- Joins the rear left corner of a 7 kg acrylic hood to its hinge pin and limits its opening to 75°.
- Datum: the pin's axis, hood shut; the hood's outer side face is the reference plane.
- Pin: 6 mm, in a flanged bush 8 mm outside. A housing cover is 5.5 mm outside the plane; a fixed block is 2 mm inside it.
- Side screws, M4: 66 mm ahead and 18 mm below; 87 mm ahead and 87 mm below.
- Top screws, M4: 56 mm ahead and 7 mm above, 22 and 62 mm in from the plane. The hood's top falls 4.7° to the front.
- The hood's top side edge is cut down 3 mm, over the outer 10 mm, from its rear end to 90 mm ahead, to clear a bend.
- Fixed stop pin: 6 mm diameter, 43 mm straight below the axis.
- The housing wall's front edge starts 27 mm ahead and 12 mm above, and runs down and forward at 17° to the vertical. From 42 mm down it, a flange crosses the bracket's plane. An 8 mm foam seal lies in front of the edge, slit above the flange for a lug.
- Loads: a 100 N gas spring through the side screws; about 110 N on the stop.
- Warm, damp, wiped often. 1,500 a year.

There is 5.5 mm between hood and cover, so the bracket has to be one flat thickness there, with flush screws. I use 3 mm stainless sheet, which leaves 2.5 mm to the cover.

It wraps the corner: a side plate takes two countersunk screws, and a flange reaching 78 mm over the top takes two more. Holding the hood on two faces keeps the corner from twisting under the offset push of the spring.

Behind the hood the plate becomes a lug with an 8 mm hole, reamed for the bush. A heel runs 46 mm behind the axis. At 75° it has swung down on to the stop pin, touching it 42 mm from the axis. At 110 N the heel sees about 13 MPa.

The outline is laser cut, so the lug and heel need no separate part, and one bend with a 3 mm inside radius finishes the form.

The flange's two free corners and the side plate's three lower ones stand 3 mm proud of the hood where hands wipe, and left sharp from the laser they would cut skin and catch the cloth. So they are rounded to 5 mm, and all cut edges are deburred.

CAD program (build123d, mm):

```python
"""Left hinge bracket. Lies in the side view, its inner face on z = 0.

x runs to the rear, y up and z into the hood; the pin's axis is at x = 154, y = 513.
"""

from build123d import *

SIDES = (-1, 1)  # left, right
CUT = Mode.SUBTRACT
KNEE = (30, 203)
BROW = (127, 525)
SEAL_T = 8
SEAL_GAP = 5.5
HOOD_FRONT = [(-179, 497), (-198, 473), (-259.5, 136)]  # the hood's outer face, from the front end of its top down
CHEEK_X = 272
CHEEK_T = 10
BRACKET_X, BRACKET_T, BRACKET_W, BRACKET_L, BRACKET_REACH = CHEEK_X + CHEEK_T, 3, 57, 138, 78
PIVOT = (154, 513)
LUG_R = 8
LUG_DEPTH = 22
LUG_HEEL = 46
CHEEK_SCREWS = [(40, 29), (112, 29)]  # down the wall's edge, ahead of it
PLATE_SCREW_X = (220, 260)
PLATE_SCREW_IN = 22
CORNER_R = 5  # where hands wipe; all cut edges are deburred too


def way(a, b):
    return (Vector(b) - Vector(a)).normalized()


def left(v):
    return Vector(-v.Y, v.X)


def shifted(path, d):
    """The polyline that runs d to the left of path."""
    normals = [left(way(a, b)) for a, b in zip(path, path[1:])]
    return [Vector(p) + (m + n) * (d / (1 + m.dot(n))) for p, m, n in zip(path, normals[:1] + normals, normals + normals[-1:])]


def on_line(a, b, y=None, z=None, off=0):
    """The point at y or z of the line that runs off to the left of a-b."""
    a, b = shifted([a, b], off)
    return a + (b - a) * ((y - a.X) / (b.X - a.X) if z is None else (z - a.Y) / (b.Y - a.Y))


def edge(down, ahead):
    """A point measured from the top of the wall's front edge."""
    return Vector(BROW) + way(BROW, KNEE) * down - left(way(BROW, KNEE)) * ahead


def across(x, p, facing=1):
    """A place at a side-view point, with z along +x or -x."""
    p = Vector(p)
    return Plane((x, p.X, p.Y), (0, facing, 0), (facing, 0, 0)).location


def upon(x, p, normal):
    """A place at a side-view point, with z along a side-view normal."""
    p, normal = Vector(p), Vector(normal)
    return Plane((x, p.X, p.Y), (1, 0, 0), (0, normal.X, normal.Y)).location


HOOD_PATH = [edge(5, SEAL_GAP), *HOOD_FRONT]
HOOD_WAY = way(*HOOD_PATH[:2])
HINGE_LINE = upon(0, HOOD_PATH[0] + HOOD_WAY * PLATE_SCREW_IN, -left(HOOD_WAY))
HINGE_HOLES = [HINGE_LINE * Pos(s * x, 0) for s in SIDES for x in PLATE_SCREW_X]


def outline(points, mode=Mode.ADD):
    add(Face(Wire.make_polygon([Vector(p) for p in points])), mode=mode)


def round_at(sketch, points, radius):
    fillet([sketch.vertices().sort_by_distance(Vector(p))[0] for p in points], radius)


def flange(a, b, out, up, t, r, height, wing=0):
    """A square bend that starts at the edge a-b of a sheet's inner face; wings lengthen the leg toward the corners."""
    a, b = Vector(a), Vector(b)
    with BuildPart() as leg:
        plane = Plane((a + b) / 2, out, Vector(out).cross(Vector(up)))
        with BuildSketch(plane):
            with Locations((0, r)):
                Circle(r + t)
                Circle(r, mode=CUT)
                Rectangle(r + t, r + t, align=(Align.MIN, Align.MAX), mode=Mode.INTERSECT)
        extrude(amount=(b - a).length / 2, both=True)
        with BuildSketch(plane):
            with Locations((r, r)):
                Rectangle(t, height - r, align=Align.MIN)
        extrude(amount=(b - a).length / 2 + wing, both=True)
    return leg.part


side = -1

t, outward = BRACKET_T, Vector(0, 0, side)
rear, front = (HOOD_PATH[0] + left(HOOD_WAY) * t + HOOD_WAY * d for d in (3, BRACKET_W - 2))
lower = [edge(BRACKET_L - 20, BRACKET_W), edge(BRACKET_L, 21), edge(BRACKET_L, SEAL_T)]
with BuildPart() as bracket:
    with BuildSketch() as plate:
        outline([rear, front, *lower, on_line(KNEE, BROW, z=PIVOT[1] - LUG_DEPTH, off=SEAL_T),
                 *(Vector(PIVOT) + p for p in ((6, -LUG_DEPTH), (LUG_HEEL - 10, -LUG_R), (LUG_HEEL, -LUG_R), (LUG_HEEL, 0), (LUG_R / 2, LUG_R + 1))),
                 rear - HOOD_WAY * 5 + left(HOOD_WAY) * 2, rear + left(HOOD_WAY) * 2])
        round_at(plate, lower, CORNER_R)
        with Locations(PIVOT):
            Circle(4, mode=CUT)
    extrude(amount=t, dir=outward)
    add(flange(rear, front, -left(HOOD_WAY), -outward, t, t, BRACKET_REACH))
    fillet(bracket.edges().group_by(Axis.Z)[-1].sort_by(SortBy.LENGTH)[:2], CORNER_R)  # the flange's free corners
    flat = across(side * BRACKET_X, (0, 0)).inverse()
    with Locations(*(flat * p * Pos(0, 0, t) for p in HINGE_HOLES + [across(side * BRACKET_X, edge(*p), side) for p in CHEEK_SCREWS])):
        CounterSinkHole(2.4, 4.5, t + 1, 90)

result = bracket.part
```
